A robot speaks through a grille in its back. Design the part that holds the loudspeaker behind that grille. Positions are from the grille's centre.
- Loudspeaker: 130 g, 66 mm square frame 1 mm thick, cone 60 mm across, four holes on a 53 mm square, fitted from inside the body with 8 mm long tapping screws of 2.9 mm.
- Its frame sits 68 mm behind the body's axis, facing back.
- Shell: 4 mm ABS, inside face 84.6 mm behind the axis at the centre, curving forward to the sides. The grille holes lie within a 20 mm radius.
- Two posts with 16 mm pads cross the space, 58 mm above and 57 mm below.
- Sound should leave through the grille, not into the body. No screws may show outside.
- 50 a year.

Sound that leaks round the frame is lost inside the body, so the mount is a closed ring from the loudspeaker to the shell. One end is flat for the frame. The other follows the shell's curve, with 0.2 mm for adhesive, so nothing shows outside.

That curved end would be awkward to machine. Printed in nylon powder it costs nothing extra and needs no tool at this volume.

The ring is 60 mm inside, the full width of the cone, and 68 mm outside. It is about 16 mm deep at the middle and a little less toward the sides.

Four bosses of 10 mm diameter grow out of the ring on the 53 mm square, with 2.3 mm pilot holes. They are at least 12 mm deep, so the 7 mm of screw left behind the frame bites fully. Their outer edges stay within 32 mm above and below the centre, well clear of the posts.

CAD program (build123d, mm):

```python
"""Speaker mount, drawn in its place in the robot: x = y = 0 is the body's axis, y runs to the back, z is up from the floor, and the grille's centre is at z = 1142."""

import math
from functools import cache
from itertools import accumulate
from build123d import *

SIDES = (1, -1)  # left, right
PILOT = 2.3  # for a 2.9 tapping screw in plastic
SHELL_WALL = 4
SEAM = 0.2
SIDE_DRAFT = 6  # degrees of each half oval that lie past the side seam
MIDRIFF = (109.3, 88.6)  # flat at both crowns, where the shells bear on their posts
TORSO = [(980, 115, 120, 100, 0.03), (1000, 113, 117, 97, 0.03), (1070, 106, *MIDRIFF, 0.04), (1120, 106, *MIDRIFF, 0.04), (1170, 110, *MIDRIFF, 0.04), (1212, 116, *MIDRIFF, 0.04),
         (1245, 131, 107, 88, 0.03), (1277, 144, 95, 83, 0.02), (1306, 141, 75, 73, 0), (1333, 114, 59, 60, 0), (1348, 81, 54, 55, 0), (1360, 57, 52, 53, 0), (1374, 52, 51, 52, 0)]
SPEAKER_Z = 1142
SPEAKER_Y = 68
SPEAKER_PITCH = 53


def fair(rows, count):
    """Rows at even steps, on curves that pass through the given ones and never overshoot them."""
    steps = [max(abs(v - u) for u, v in zip(a, b)) for a, b in zip(rows, rows[1:])]
    rates = [[(v - u) / h for u, v in zip(a, b)] for a, b, h in zip(rows, rows[1:], steps)]
    slopes = [rates[0], *([2 * p * q / (p + q) if p * q > 0 else 0 for p, q in zip(a, b)] for a, b in zip(rates, rates[1:])), rates[-1]]
    starts, out = [0, *accumulate(steps)], []
    for s in (i * starts[-1] / (count - 1) for i in range(count)):
        k = max(j for j in range(len(steps)) if starts[j] <= s + 1e-9)
        t, h = (s - starts[k]) / steps[k], steps[k]
        out.append([(1 + 2 * t) * (1 - t) ** 2 * a + t * (1 - t) ** 2 * h * p + t * t * (3 - 2 * t) * b + t * t * (t - 1) * h * q
                    for a, b, p, q in zip(rows[k], rows[k + 1], slopes[k], slopes[k + 1])])
    return out


def centre(ring):
    return sum(ring, Vector()) / len(ring)


def arch(row, side, count=19):
    """The front (side -1) or back (side 1) half of a row, run on past the side seam so that it has draft there."""
    z, half, front, back, full = row
    past = math.radians(SIDE_DRAFT)
    swell = lambda t: 1 + full * math.sin(2 * t) ** 2
    sunk = math.sin(past) * swell(past)
    a, b = half / math.cos(past) / swell(past), (front if side < 0 else back) / (1 - sunk)
    return [Vector(a * math.cos(t) * swell(t), side * b * (math.sin(t) * swell(t) - sunk), z) for t in (math.pi * k / (count - 1) for k in range(count))]


def grown(rings, by, closed=True):
    """The rings moved along the surface's normal (outward if by is positive); the two end rings stay flat."""
    out, count, last = [], len(rings[0]), len(rings) - 1
    for i, ring in enumerate(rings):
        middle, moved = centre(ring), []
        for k, point in enumerate(ring):
            before, after = ((k - 1) % count, (k + 1) % count) if closed else (max(k - 1, 0), min(k + 1, count - 1))
            moved.append((ring[after] - ring[before]).cross(rings[min(i + 1, last)][k] - rings[max(i - 1, 0)][k]).normalized())
        if i == 0:
            outward = math.copysign(1, sum(n.dot(p - middle) for n, p in zip(moved, ring)))
        moved = [p + n * (outward * by) for p, n in zip(ring, moved)]
        if i in (0, last):
            axis, middle = (ring[0] - middle).cross(ring[count // 4] - middle).normalized(), centre(moved)
            moved = [p - axis * (p - middle).dot(axis) for p in moved]
        out.append(moved)
    return out


def lofted(rings, closed=True):
    """A smooth solid through rings of points; open rings are shut by a straight line."""
    if not closed:
        return Solid.make_loft([Wire([Edge.make_spline(ring, parameters=list(range(len(ring)))), Edge.make_line(ring[-1], ring[0])]) for ring in rings])
    count, step, wires = len(rings[0]), len(rings[0]) // 4, []
    for ring in rings:
        pulls = [((ring[(k + 1) % count] - ring[k - 1]) * 8 - ring[(k + 2) % count] + ring[k - 2]) / 12 for k in range(count)]
        wires.append(Wire([Edge.make_spline((ring + ring)[k:k + step + 1], [pulls[k] + pulls[k + 1] / 1000, pulls[(k + step) % count]], parameters=list(range(step + 1)), scale=False)
                           for k in range(0, count, step)]))  # four quarters with a trace of a corner, which keeps the loft from twisting
    return Solid.make_loft(wires)


@cache
def torso_body(side, inset=0.0):
    return lofted(grown([arch(row, side) for row in fair(TORSO, 36)], -inset, False), False)


def across(y, z=0):
    """An upright sketch plane at y, seen from the front, with its origin at height z."""
    return Plane((0, y, z), (1, 0, 0), (0, -1, 0))


def grid(dx, dy, at=(0, 0)):
    return [(at[0] + x * dx / 2, at[1] + y * dy / 2) for y in SIDES for x in SIDES]


with BuildPart() as mount:
    with BuildSketch(across(SPEAKER_Y, SPEAKER_Z)):
        Circle(34)
        with Locations(grid(SPEAKER_PITCH, SPEAKER_PITCH)):
            Circle(5)
            Circle(PILOT / 2, mode=Mode.SUBTRACT)
        Circle(30, mode=Mode.SUBTRACT)
    extrude(amount=-30)
    add(torso_body(1, SHELL_WALL + SEAM), mode=Mode.INTERSECT)

result = mount.part
```
